The deck is the top of a benchtop chiller, above an open bath at down to -20 °C. Datum: x from the middle, y from the cabinet's front face, z from the side panels' top edge.

- Side panels: outer faces at x ±115, M3 nuts at y 26 and 419, z -13.
- Front and rear panels: outer faces at y 0 and 446. Screw heads in front, down to z -12, must be hidden.
- Tank rim at z -3.3, under an 8 mm soft gasket to be squeezed by a third.
- Mouth frame, 168 × 169 mm, lying on top, centred at y 221. Its opening is 138 × 139 mm, corners R35 in front and R8 behind.
- Two ports, thread 20.96 mm, at x ±32, y 354, on a 2 mm backing plate beneath. Tubes are pushed in with up to 50 N, 52 mm above the deck.

Splashes of glycol, condensate and 70 % ethanol are normal. Quantity: 2,000 a year.

Condensate, glycol and ethanol all stand on this surface, so it is bare stainless 304, 1 mm thick, laser cut, brushed and bent.

The sheet is folded down on all four sides like a box lid, 232.6 × 455 mm, with 0.3 mm of play to each side panel. Its underside lies 2 mm above the panels. That leaves 5.3 mm over the tank's rim and squeezes the gasket by a third.

Front and rear rims are 20 mm high and reach z -17, which hides the screw heads. The side skirts are 26 mm: at 20 mm only 2.3 mm of sheet would remain under the 3.4 mm screw holes. Near the corners they slope up to meet the rims.

The bath opening is 0.5 mm larger all round than the frame's, so the frame covers its cut edge. The port holes are 21.5 mm. A push of 50 N at 52 mm puts 2.6 N m on a port, which the backing plate spreads over the thin sheet.

The part in CadQuery (millimetres):

```python
"""Deck. Here z counts from the floor; the side panels' top edge is at z 537."""

import cadquery as cq

BOTH = (-1, 1)

HALF, DEPTH, HEIGHT = 115, 445, 540
SKIN = 1
EDGE = 0.2  # the break that brushing the blanks gives the cut edges which a hand meets
OVERHANG, DECK_RIM, DECK_SKIRT, DECK_SCREW_Y = 5, 20, 26, 26
DECK_PLAY = 0.3  # a side, over the coated panels
MOUTH_Y = 221
MOUTH = (138, 139, 35, 8)
PORT_X = 32
PORT_Y = 354
PORT_HOLE = 21.5
DOUBLER_T = 2
PORTS = [(s * PORT_X, PORT_Y) for s in (1, -1)]  # outlet, inlet
DECK_SCREWS = [(y, 524) for y in (DECK_SCREW_Y, DEPTH - DECK_SCREW_Y)]


def block(x, y, z):
    """A box between two values on each axis; a single number is a half width."""
    x, y, z = [(-v, v) if isinstance(v, (int, float)) else sorted(v) for v in (x, y, z)]
    return (
        cq.Workplane("XY", origin=(x[0], y[0], z[0]))
        .box(x[1] - x[0], y[1] - y[0], z[1] - z[0], centered=False)
    )


def break_edges(sheet, edge, t=SKIN):
    """A chamfer, swept along each edge where a face of the sheet meets a cut side, which is t wide."""
    sides, rims, wedges = [], [], []
    for face in sheet.faces().vals():
        if 2 * face.Area() < t * face.outerWire().Length():
            sides.append(face)
        else:
            rims += [(rim, face) for rim in face.Edges()]
    for side in sides:
        for border in side.Edges():
            for rim, skin in rims:
                if not border.isSame(rim):
                    continue
                p = rim.startPoint()
                a, b = (face.normalAt(p).normalized() * (edge / 2) for face in (side, skin))
                section = cq.Wire.makePolygon([p + a - b * 3, p + a + b, p + b - a * 3], close=True)
                wedges.append(cq.Solid.sweep(section, [], rim))
    return cq.Workplane(obj=sheet.val().cut(*wedges).clean())


def d_shape(width, length, front, rear, inset=0):
    """The cutter for the mouth: wide corners in front, tight ones behind."""
    return (
        cq.Workplane("XY", origin=(0, MOUTH_Y, HEIGHT))
        .rect(width - 2 * inset, length - 2 * inset)
        .extrude(-SKIN)
        .edges("|Z and >Y").fillet(max(rear - inset, 3))
        .edges("|Z and <Y").fillet(front - inset)
    )


x, y0, y1, r = HALF + DECK_PLAY + SKIN, -OVERHANG, DEPTH + OVERHANG, 2
rim, skirt, bend = HEIGHT - DECK_RIM, HEIGHT - DECK_SKIRT, r + SKIN

# top with the side flanges
span = (y0 + bend, y1 - bend)
deck = (
    block(x, span, (skirt, HEIGHT)).edges("|Y and >Z").fillet(bend)
    .cut(block(x - SKIN, span, (skirt, HEIGHT - SKIN)).edges("|Y and >Z").fillet(r))
)

# top with the front and rear flanges
deck = deck.union(
    block(x - bend, (y0, y1), (rim, HEIGHT)).edges("|X and >Z").fillet(bend)
    .cut(
        block(x - bend, (y0 + SKIN, y1 - SKIN), (rim, HEIGHT - SKIN))
        .edges("|X and >Z").fillet(r)
    )
)

for y, s in ((y0, 1), (y1, -1)):
    deck = deck.union(block(x, (y, y + s * SKIN), (rim, HEIGHT - bend)))  # the flanges meet at the corners
    for side in BOTH:
        deck = deck.union(
            block((side * x, side * (x - SKIN)), (y + s * (SKIN + 0.2), y + s * bend), (skirt, HEIGHT - bend))
        )
    deck = deck.cut(
        cq.Workplane("YZ")
        .polyline([(y + s * SKIN, rim), (y + s * SKIN, skirt), (y + s * (OVERHANG + DECK_SCREW_Y), skirt)])
        .close()
        .extrude(x, both=True)
    )

deck = deck.cut(d_shape(*MOUTH, -0.5))
deck = break_edges(deck, EDGE)
deck = deck.cut(cq.Workplane("YZ").pushPoints(DECK_SCREWS).circle(3.4 / 2).extrude(x, both=True))
deck = deck.cut(
    cq.Workplane("XY", origin=(0, 0, HEIGHT))
    .pushPoints(PORTS)
    .circle(PORT_HOLE / 2)
    .extrude(-(DOUBLER_T + SKIN))
)

result = deck
```
